Two a year of this one: it holds the wrist motor of a small robot arm between the forearm's side plates.

The datum is the gearhead's front face, on the shaft axis. The gearhead is 22 mm across, with a 14 mm pilot 2 mm high and four M2 threads on a 19 mm circle at 30, 150, 210 and 330° from the line between the plates. A 13 mm round coupling turns on its shaft and begins 3.1 mm ahead of the face. The side plates' inner faces are 42 mm apart. Each has two 3.4 mm holes, 3 mm ahead of the datum and 6.5 mm above and below the axis.

The motor weighs 140 g and is carried by its front face only. Its torque reaction reaches 1.7 N·m, in both directions.

The motor hangs on its face, so this is a cross wall between the plates: a 42 × 25 × 6 mm block of 6061. It is milled all over, since its ends set the plates' spacing and its face sets the motor square.

The 14 mm pilot bore goes right through. The coupling starts only 3.1 mm ahead of the motor's face, inside the block, and the bore gives it 0.5 mm all round. Four 2.4 mm holes take the M2 screws from the front.

The torque leaves through the ends: 1.7 / 0.042 = 40 N at each plate, shared by two M3 screws. Their threads are 6.5 mm deep and lie in the middle of the 6 mm thickness, with 1.5 mm of metal on either side. The threads end well outside the motor's screw holes. The 25 mm height covers the 22 mm gearhead.

The model, in build123d:

```python
"""Motor block."""

import math
from build123d import *

PITCH = {2: 0.4, 3: 0.5, 4: 0.7, 5: 0.8, 6: 1, 10: 1.5}  # ISO metric coarse; screws without a lock nut are set with threadlocker
CLEAR = {2: 2.4, 3: 3.4, 4: 4.5, 5: 5.5, 6: 6.6, 10: 11}  # ISO 273 medium
LEAD_IN = 0.4
GEARMOTORS = {
    32: dict(head=(32, 36), can=(29, 43), encoder=(30, 9), pilot=(20, 2), shaft=(6, 18), screws=(3, 26, (45, 135, 225, 315))),
    22: dict(head=(22, 36), can=(22, 32), encoder=(22, 10), pilot=(14, 2), shaft=(6, 14), screws=(2, 19, (30, 150, 210, 330))),
    16: dict(head=(16, 26), can=(16, 26), encoder=(16, 14), pilot=(7, 1), shaft=(3, 12), screws=(2, 13, (0, 180))),
}
FORE_IN = 21
MOTOR_BLOCK_T = 6
MOTOR_BLOCK_H = 25
MOTOR_BLOCK_SCREW = 6.5
Z = Vector(0, 0, 1)
ABOVE, BELOW = (Align.CENTER, Align.CENTER, Align.MIN), (Align.CENTER, Align.CENTER, Align.MAX)
SIDES = (1, -1)


def at(point, axis=Z, x=None):
    """A place whose z points along axis."""
    return Location(Plane(point, x_dir=x, z_dir=axis))


def polar(r, angle):
    return r * math.cos(math.radians(angle)), r * math.sin(math.radians(angle))


def corners(length, width):
    return [(a * length / 2, b * width / 2) for a in SIDES for b in SIDES]


def drilled(places, d, depth):
    with Locations(*places):
        Cylinder(d / 2, depth, align=BELOW, mode=Mode.SUBTRACT)


def blind(places, d, depth):
    """A hole that ends in the drill's point."""
    drilled(places, d, depth)
    with Locations(*[place * Pos(0, 0, -depth) * Rot(180, 0, 0) for place in places]):
        Cone(d / 2, 0, 0.3 * d, align=ABOVE, mode=Mode.SUBTRACT)


def tapped(places, d, depth):
    drilled(places, d, depth)
    blind(places, d - PITCH[d], depth + 2 * PITCH[d])


def lead_in(places, d):
    with Locations(*places):
        Cone(d / 2, d / 2 + LEAD_IN, LEAD_IN, align=BELOW, mode=Mode.SUBTRACT)


def seat(places, d, depth):
    drilled(places, d, depth)
    lead_in(places, d)


def face_screws(size):
    thread, circle, angles = GEARMOTORS[size]["screws"]
    return [polar(circle / 2, a) for a in angles]


with BuildPart() as block:
    Box(2 * FORE_IN, MOTOR_BLOCK_H, MOTOR_BLOCK_T, align=ABOVE)
    seat([at((0, 0, 0), -Z)], GEARMOTORS[22]["pilot"][0], MOTOR_BLOCK_T)
    drilled([at((x, y, 0), -Z) for x, y in face_screws(22)], CLEAR[2], MOTOR_BLOCK_T)
    tapped([at((x, y, MOTOR_BLOCK_T / 2), (x, 0, 0)) for x, y in corners(2 * FORE_IN, 2 * MOTOR_BLOCK_SCREW)], 3, 6.5)

result = block.part
```
